Two flush belt reels hold the rear of a wheelchair in a small passenger vehicle, and this piece carries their pull into the frame. It sits between two rails whose facing sides are 400 mm apart, behind a cross tube that joins them; all their tops are level and carry a 4 mm floor plate. Taking the middle of the cross tube's rear face as datum, the reels' centres lie 65 mm behind it and 130 mm to each side. Each reel's body is 78 mm across and hangs 48 mm below the floor plate, and its 4 mm flange takes two M6 x 16 screws, 48 mm to the left and right of its centre. In a 5 g stop each belt pulls 3.7 kN forward and as much upward. The floor ends 90 mm behind the reels. Yearly need: 200, exposed to wet shoes and road damp.

Each reel pulls up with 3.7 kN, and the floor plate alone is too thin to hold screws against that. I make one flat plate of S355, 400 x 130 x 8 mm, that fills the space between the rails and butts against the cross tube, so it can be welded along three edges.

If the cross tube's edge carried everything, half the plate would see 3.7 kN x 65 mm = 240 N m on a section 200 mm wide. That is 113 MPa, and the rails relieve it further.

The 8 mm thickness also suits the screws: 4 mm of flange, 4 mm of floor and 8 mm of thread use up their 16 mm exactly. Two 80 mm holes pass the reel bodies with 1 mm all round. The outline and these holes are laser-cut. The four screw holes are drilled and tapped M6, and masked when the frame is coated.

CAD program (FreeCAD, mm):

```python
"""Rear anchor plate. The origin is the middle of its top face, level with the cross tube's top and 65 behind the tube's rear face; x runs to the vehicle's left, y rearward, z up."""

import FreeCAD as App
import Part
from FreeCAD import Vector

SIDES = (1, -1)  # left, right
RAIL_X = 225
RAIL_IN = RAIL_X - 25
ANCHORS, ANCHOR_WELL, ANCHOR_SCREW, ANCHOR_PLATE = [(370, 2060), (130, 3200)], 80, 48, (130, 8)  # flush wheelchair belt reels, ahead of the chair and behind it

start = -RAIL_IN
end = RAIL_IN
reels = [side * ANCHORS[1][0] for side in SIDES]

width, t = ANCHOR_PLATE
plate = Part.makeBox(end - start, width, t, Vector(start, -width / 2, -t))
holes = []
for x in reels:
    holes.append(Part.makeCylinder(ANCHOR_WELL / 2, t, Vector(x, 0, -t)))
    for side in SIDES:
        holes.append(Part.makeCylinder(6 / 2, t, Vector(x + side * ANCHOR_SCREW, 0, -t)))

result = plate.cut(holes)
Part.show(result)
```
